Two arms on a dividing head's hole plate mark off how many holes the crank must pass, so that the user need not count each time. This arm lies on the plate and has to lock to the second one. Heights are from the plate's face.

- It turns on a 19.95 mm pilot at the plate's centre.
- The second arm's ring turns on the same pilot. It is 36 mm across and lies from 2.5 to 5 mm high.
- The user sets the angle between the arms and locks it with a screwdriver.
- Hole circles lie at radii from 25.5 to 45 mm. The index needle is 3.1 mm thick in the hole, and its 9 mm shank comes down to 6 mm high.
- A spring clip presses both rings on the plate with an estimated 27 N. A finger pushes the arms round.
- Chips and coolant reach it.
- Make 2,000 a year.

The arm must show the same number of holes wherever the pair is turned, and stay under the needle's shank. It combines a ring, a blade and a screw boss in one thin piece. At 2,000 a year a zinc die casting pays for its die, and the thread is tapped afterwards.

The blade's counting edge is radial, so the arms span the same angle at every radius. It reaches 45 mm, the outermost circle. The blade is 3 mm thick and bevelled on its other side.

The ring is 2.5 mm thick, with a 20.2 mm bore that turns freely on the pilot. Above it, a 36.4 mm recess leaves room for the second ring.

The boss is tapped M3 at 20.5 mm radius, just outside that ring. An 11 mm washer under the screw reaches over the ring. The boss's top is relieved by 0.3 mm except at its outer heel, so the washer bears on heel and ring. On a flat boss it could seat there and leave the ring loose.

The model, in CadQuery:

```python
"""Lower sector arm."""

from math import cos, radians, sin, tan
import cadquery as cq

RUN = 0.05


def polar(radius, angle):
    return radius * cos(radians(angle)), radius * sin(radians(angle))


PILOT_D = 20
RING_D, RING_T, RING_PLAY, ARM_L, ARM_W, ARM_T, ARM_BEVEL, ARM_TIP, GUSSET_END = 36, 2.5, 0.2, 45, 9.3, 3, 2.8, 12, 26
ARM_SCREW_D, ARM_SCREW_R, ARM_SCREW_ANGLE, ARM_BOSS_D = 3, 20.5, 22, 9
ARM_HEEL, ARM_RELIEF = 2.5, 0.3  # the washer bridges from the boss's heel to the upper ring
ARM_SCREW = cq.Plane(
    origin=(*polar(ARM_SCREW_R, ARM_SCREW_ANGLE), 2 * RING_T),
    xDir=(*polar(1, ARM_SCREW_ANGLE), 0),
    normal=(0, 0, 1),
)


def sector_arm():
    """A ring and a bevelled blade, on the +Y side of the line where the two blades meet."""
    blade = (
        cq.Workplane("YZ", origin=(RING_D / 3, 0, 0))
        .polyline([(RUN, 0), (ARM_W, 0), (ARM_W, 0.8), (ARM_W - ARM_BEVEL, ARM_T), (RUN, ARM_T)])
        .close()
        .extrude(ARM_L)
    )
    tip = cq.Plane(origin=(ARM_L, 0, 0), normal=(1, tan(radians(ARM_TIP)), 0.05))
    blade = blade.cut(cq.Workplane(tip).rect(80, 80).extrude(40))

    low, high = ARM_W - ARM_BEVEL, ARM_W / 2
    low_end, high_end = GUSSET_END, GUSSET_END - 3.5
    gusset = (
        cq.Workplane("XY", origin=(0, 0, ARM_T))
        .polyline([(RING_D / 3, RUN), (low_end, RUN), (low_end - low, low), (RING_D / 3, low)])
        .close()
        .workplane(offset=2 * RING_T - ARM_T)
        .polyline([(RING_D / 3, RUN), (high_end, RUN), (high_end - high, high), (RING_D / 3, high)])
        .close()
        .loft(ruled=True)
    )

    boss = cq.Workplane(
        obj=cq.Solid.makeCone(
            ARM_BOSS_D / 2 + 0.1,
            ARM_BOSS_D / 2,
            2 * RING_T,
            pnt=cq.Vector(*polar(ARM_SCREW_R, ARM_SCREW_ANGLE), 0),
        )
    )
    relief = (
        cq.Workplane(ARM_SCREW)
        .center(ARM_HEEL - ARM_BOSS_D / 2, 0)
        .rect(ARM_BOSS_D, ARM_BOSS_D + 2.5)
        .extrude(-ARM_RELIEF)
    )

    upper_ring = cq.Workplane("XY", origin=(0, 0, RING_T)).circle(RING_D / 2 + RING_PLAY).extrude(RING_T)
    ring = cq.Workplane("XY").circle(RING_D / 2).extrude(RING_T)
    pilot = cq.Workplane("XY").circle((PILOT_D + RING_PLAY) / 2).extrude(RING_T)

    return blade.union(gusset).union(boss).cut(relief).cut(upper_ring).union(ring).cut(pilot)


screw_hole = cq.Workplane(ARM_SCREW).circle(ARM_SCREW_D / 2).extrude(-2 * RING_T)

result = sector_arm().cut(screw_hole)
```
